- Lifts one corner of a racing quadcopter; turns clockwise seen from above.
- Duty: 8.5 N of thrust at about 28,000 rpm, from a motor giving 0.12 N·m; 5-inch class.
- Datum: rotor axis, z = 0 at the seat.
- Seat: 10 mm across, with a 5 mm stud 15.15 mm long and a 0.4 mm fillet at its root.
- Above: a nut 6 mm high with a 10.8 mm flange, pulling with about 700 N.
- The next propeller's axis is 130.7 mm away, with a disc of the same size.
- It strikes gates and ground, and should bend rather than shatter.
- The tooling needs walls of about 1 mm away from edges.
- 4,000 a year.

Twisted blades that must survive knocks call for a tough moulding: polycarbonate, with three blades on a 13 mm hub.

The disc is 127 mm across, 3.7 mm short of the next one. The chord peaks at 17 mm, and at 44 mm radius the blade stands at 21.6°, a pitch of about 110 mm a turn.

The wall limit shapes the section. Most of the chord is at least 1.15 mm thick, and only edges and tip are thinner. Thinner blades would drag less.

Each blade weighs about 1.2 g, centred 31 mm out. It pulls with 0.0012 × 0.031 × 2,932² = 320 N, or 19 MPa over the 17 mm² root. Thrust bending adds to this; the material yields near 60.

The hub is 7 mm high, which leaves room for the nut. Six blind holes break up its 4 mm wall, so that it cools more evenly. The 5.1 mm bore has a lead-in that clears the stud's fillet.

Above the blades the hub's outside narrows toward the top by 0.8°, and under them toward the seat, so that each mould half draws off. If it widened all the way to the seat, the lower half would drag on it, by 5 × tan 0.8° = 0.07 mm at most. The two tapers meet in a step of up to 0.14 mm, which runs below each blade's root and slants down between the blades, where the mould parts. Between step and root up to 1 mm of wall keeps the upper taper. That is 0.014 mm, and the 4 mm wall shrinks by about 0.02 as it cools.

The part in build123d (millimetres):

```python
"""Propeller CW."""

import math
from build123d import *

UP = (Align.CENTER, Align.CENTER, Align.MIN)
HUB_D, HUB_H, HUB_BORE, HUB_DRAFT, HUB_LEAD = 13, 7, 5.1, 0.8, 0.4
HUB_CORES, HUB_CORE_D, HUB_CORE_R, HUB_CORE_H = 6, 1.6, 4.5, 4.5
HUB_UNDER = [(6.3, 0), (-5, 0), (4, 4.3)]  # y and z about the hub's wall under a blade, which the lower mould half forms
BLADES, CAMBER, ROOT_R = 3, 0.035, 0.4
EDGE_T, BLADE_MIN_T = 0.4, 1.15  # the mould fills no thinner wall, so the blades taper only near their edges
BLADE_ROWS = [
    (4, 3.2, 5.6, -3.6, 1.4, 2.2),
    (7, 4.4, 5.9, -6.2, 0.9, 2.1),
    (11, 5.7, 6.1, -8.4, 0.6, 1.9),
    (16, 6.5, 6.3, -9.4, 0.5, 1.7),
    (24, 7, 6.4, -9, 0.5, 1.6),
    (34, 6.6, 6.2, -7.6, 0.6, 1.5),
    (44, 5.5, 5.5, -6.6, 0.7, 1.4),
    (53, 4, 4.5, -6.3, 1.1, 1.3),
    (59, 1.9, 3.5, -6.3, 1.2, 1.2),
    (62, -0.6, 2.8, -6.1, 1.3, 1),
    (63.3, -2.8, 2.2, -5.4, 1.4, 0.6),
]
AIRFOIL = [(0, 0), (0.05, 0.1), (0.12, 0.6), (0.25, 0.95), (0.45, 1), (0.7, 0.55), (0.85, 0.15), (0.92, 0), (1, 0)]


def blade_line(row, side):
    """Points from the leading to the trailing edge: side 1 the back, -1 the face, 0 the camber line."""
    x, lead_y, lead_z, trail_y, trail_z, thick = row
    chord, least, points = math.hypot(lead_y - trail_y, lead_z - trail_z), min(thick, BLADE_MIN_T), []
    for s, full in AIRFOIL:
        z = lead_z + (trail_z - lead_z) * s + 4 * CAMBER * chord * s * (1 - s)
        points.append(Vector(x, lead_y + (trail_y - lead_y) * s, z + side * (least + (thick - least) * full if 0 < s < 1 else EDGE_T) / 2))
    return points


def blade_curve(points):
    return Edge.make_spline(points, parameters=[s for s, _ in AIRFOIL])


def blade_section(row, hand):
    back, face = ([Vector(p.X, hand * p.Y, p.Z) for p in blade_line(row, side)] for side in (1, -1))
    return Wire([blade_curve(back), Edge.make_line(back[-1], face[-1]), blade_curve(face), Edge.make_line(face[0], back[0])])


hand = -1

blade, lean = Solid.make_loft([blade_section(row, hand) for row in BLADE_ROWS]), HUB_H * math.tan(math.radians(HUB_DRAFT))
with BuildPart() as wedge:
    with BuildSketch(Plane.YZ.offset(1)):
        Polygon(*[(hand * y, z) for y, z in HUB_UNDER], align=None)
    extrude(amount=HUB_D / 2)
with BuildPart() as under:  # cut from the wall under the blades, so that it narrows toward the seat
    with PolarLocations(0, BLADES):
        add(wedge.part)
    Cone(HUB_D / 2 - 1.5 * lean, HUB_D / 2 - 0.5 * lean, HUB_H, align=UP, mode=Mode.SUBTRACT)
with BuildPart() as prop:
    Cone(HUB_D / 2, HUB_D / 2 - lean, HUB_H, rotation=(0, 0, 60), align=UP)
    with PolarLocations(0, BLADES):
        add(blade)
    fillet([e for e in prop.edges(Select.NEW) if 0.1 < e.center().Z < HUB_H - 0.1 and e.geom_type != GeomType.LINE], ROOT_R)
    add(under.part, mode=Mode.SUBTRACT)
    Cone(HUB_BORE / 2 + lean, HUB_BORE / 2, HUB_H, align=UP, mode=Mode.SUBTRACT)
    Cone(HUB_BORE / 2 + lean + HUB_LEAD, HUB_BORE / 2, HUB_LEAD + lean, align=UP, mode=Mode.SUBTRACT)
    with PolarLocations(HUB_CORE_R, HUB_CORES, 30):
        Cone(HUB_CORE_D / 2, HUB_CORE_D / 2 - 0.08, HUB_CORE_H, align=UP, mode=Mode.SUBTRACT)

result = prop.part
```
